Each of a toy handset's two shoulder switches needs a finger button, so 200,000 are made a year. The datum is the tip of the switch's plunger at rest, on its axis. The plunger is 3.5 mm across, moves 0.25 mm at about 1.6 N and returns by itself. The case's wall has 1° of draft: it lies 2.6 to 4.65 mm in front of the tip at the axis, and 2.55 to 4.6 mm at the top of its window. Its window reaches from 3.2 mm above the axis to the seam 1.4 mm below it, and is 11.2 mm wide at the top and 11.7 mm at the seam. Two ribs 1.6 mm wide stand 5 mm to each side of the middle, with their faces 0.6 mm in front of the tip. The button is laid in first; the switch then comes in from below, across the axis. It must not fall out or press the switch by itself.

The face is 11 × 4.2 mm, which leaves 0.2 mm above and below in the window, and it stands 3.5 mm out of the wall for a finger to find.

A flange of 13 × 4.9 mm and 1 mm thick sits behind the wall, 0.05 mm from it at the top and 0.13 mm at the foot, so the button can't come out forward. It is set upward and ends just above the seam, which lets the back case close past it. The two ribs behind keep it from tipping. At full press it still clears them by 0.25 mm, so the switch bottoms first.

The stem ends 0.4 mm short of the plunger, so tolerances can't hold the switch down. Its lower edge has a 0.6 mm ramp, on which the plunger rides in as the board arrives.

It is moulded in ABS, parted on the flange's back, with two pockets that bring the outer walls to 1.05 to 1.2 mm. The web between them, which backs the stem, is 2 mm thick and grows to 2.2 mm at the face, so a slight sink mark can show there.

CAD program (build123d, mm):

```python
"""Shoulder button."""

from functools import cache
from build123d import *

DRAFT = 1
CUT = Mode.SUBTRACT
wall = 2
shoulder_y = 26.8
button_size = (11, 4.2)
button_out = 3.4
button_free = 0.4
flange_t = 1
button_y = shoulder_y - wall - 0.25
tact_y = 18.2
tact_l = 3.85


def prism(sketch, z0, z1, lean=DRAFT):
    """The sketch drawn from z0 to z1, its sides leaning in."""
    with BuildPart() as p:
        extrude(Pos(0, 0, z0) * sketch, abs(z1 - z0), dir=(0, 0, z1 - z0))
        if lean:
            draft([f for f in p.faces() if abs(f.normal_at().Z) < 0.5], Plane((0, 0, z0), z_dir=(0, 0, z1 - z0)), lean)
    return p.part


def pad(length, width, z0, z1, at=(0, 0), r=0, lean=DRAFT):
    """An oblong rib, pad or pocket that narrows toward z1."""
    with BuildSketch() as s:
        with Locations(at):
            RectangleRounded(length, width, r) if r else Rectangle(length, width)
    return prism(s.sketch, z0, z1, lean)


@cache
def make_shoulder_button():
    """Origin on the face of its flange; it points along +z. The flange ends above the seam (+y), so that the lower case passes it, and the stem has a ramp there for the plunger."""
    width, height = button_size
    out, stem = shoulder_y + button_out - button_y, button_y - tact_y - tact_l - button_free
    with BuildPart() as p:
        add(pad(width, height, 0, out, r=0.8))
        fillet(p.edges().group_by(Axis.Z)[-1], 0.6)
        add(pad(width + 2, height + 0.7, -flange_t, 0, at=(0, -0.3), r=0.5))
        with GridLocations(5.4, 0, 2, 1):
            add(pad(3.4, height - 2.1, -flange_t, out - 1.2, r=0.4), mode=CUT)
        add(pad(2, 3, -flange_t, -stem))
        chamfer(p.edges().group_by(Axis.Z)[0].sort_by(Axis.Y)[-1], 0.6)
    return p.part


result = make_shoulder_button()
```
